Hanging from the underside of a 14 mm thick mounting with a 17 mm hole, this pivot carries a rocker that keeps two shafts in step. Measured downward from that underside, the rocker lies between 23 and 38 mm; it is 15 mm thick with a plain bush of 20 mm bore, and swings 66 degrees. Two push rods load it sideways with 3.1 kN in total, in a plane 51 mm down. The rocker must not drop off and needs a little end play. The top of the mounting is open for a spanner. One per machine, 50 a year, in halls that may be damp.

The side load sits below the rocker, so the pivot is a short, thick cantilever. I turn it from one stainless 303 bar, since at this number nothing cheaper pays.

A 36 mm body, 22.2 mm long, seats against the mounting. Tipping it takes 3,100 x 51 = 158 N·m, which 9 kN of bolt load over an 18 mm radius resists. An M16 stud gives that easily. It is 40 mm long, enough for mounting, washer and lock nut.

Below the body is a 19.95 mm journal, 15.8 mm long, which gives the 15 mm rocker 0.8 mm of end play. An M12 thread in its end holds a screw and a wide washer to retain the rocker. The thread leaves a 4 mm wall, and the journal's root sees about 132 MPa. The 20 mm of thread runs on into the thicker body.

The model, in CadQuery:

```python
"""Rocker pivot, stud up. z = 0 is the body's lower face, where the journal begins; the mounting's underside lies at z = PIVOT_H, 22.2."""

import cadquery as cq

PITCH = {3: 0.5, 4: 0.7, 5: 0.8, 6: 1, 8: 1.25, 10: 1.5, 12: 1.75, 16: 2}
LEAD_IN = 0.5
TRAY_DEPTH = 90
PLATE_T = 5
DECK_Z = TRAY_DEPTH + PLATE_T
WALL_H = 123
TOP_Z = DECK_Z + WALL_H + PLATE_T
CHANNEL_H = 44
CHANNEL_Z = TOP_Z - PLATE_T - CHANNEL_H
RUN_PLAY = 0.05
ROCKER_T = 15
ROCKER_BALL_Z = 113
BALL_W = 16
WASHERS = {8: (8.4, 16, 1.6), 10: (10.5, 20, 2), 12: (13, 24, 2.5), 16: (17, 30, 3)}  # ISO 7089
END_PLAY = 0.8
ROCKER_Z = ROCKER_BALL_Z + BALL_W / 2 + 2 * WASHERS[12][2]
PIVOT_D = 36
PIVOT_STUD_L = 40
PIVOT_TAP = 20
PIVOT_JOURNAL_D = 20
PIVOT_PLATE_T = 10
PIVOT_Z = CHANNEL_Z - PIVOT_PLATE_T
PIVOT_H = PIVOT_Z - ROCKER_Z - ROCKER_T - END_PLAY


def section(outer):
    """Half section of a solid round piece: its outside as (diameter, z) upward, closed along the axis."""
    points = [(0, outer[0][1])] + [(d / 2, z) for d, z in outer] + [(0, outer[-1][1])]
    return cq.Workplane("XZ").polyline(points).close()


def rod(d, z0, z1, c=LEAD_IN):
    """An outside diameter with both edges broken."""
    return [(d - 2 * c, z0), (d, z0 + c), (d, z1 - c), (d - 2 * c, z1)]


PIVOT_JOURNAL = ROCKER_T + END_PLAY
ROCKER_PIVOT = rod(PIVOT_JOURNAL_D - RUN_PLAY, -PIVOT_JOURNAL, 0)[:2] + [(PIVOT_JOURNAL_D - RUN_PLAY, 0)] + rod(PIVOT_D, 0, PIVOT_H) + [
    (16, PIVOT_H), (16, PIVOT_H + PIVOT_STUD_L - 1.5), (13, PIVOT_H + PIVOT_STUD_L)]

pivot = (
    section(ROCKER_PIVOT)
    .revolve(360, (0, 0, 0), (0, 1, 0))
    .faces("<Z").workplane().hole(12, PIVOT_TAP)
    .faces("<Z").workplane().hole(10.3, PIVOT_TAP + 3 * PITCH[12])
)

result = pivot
```
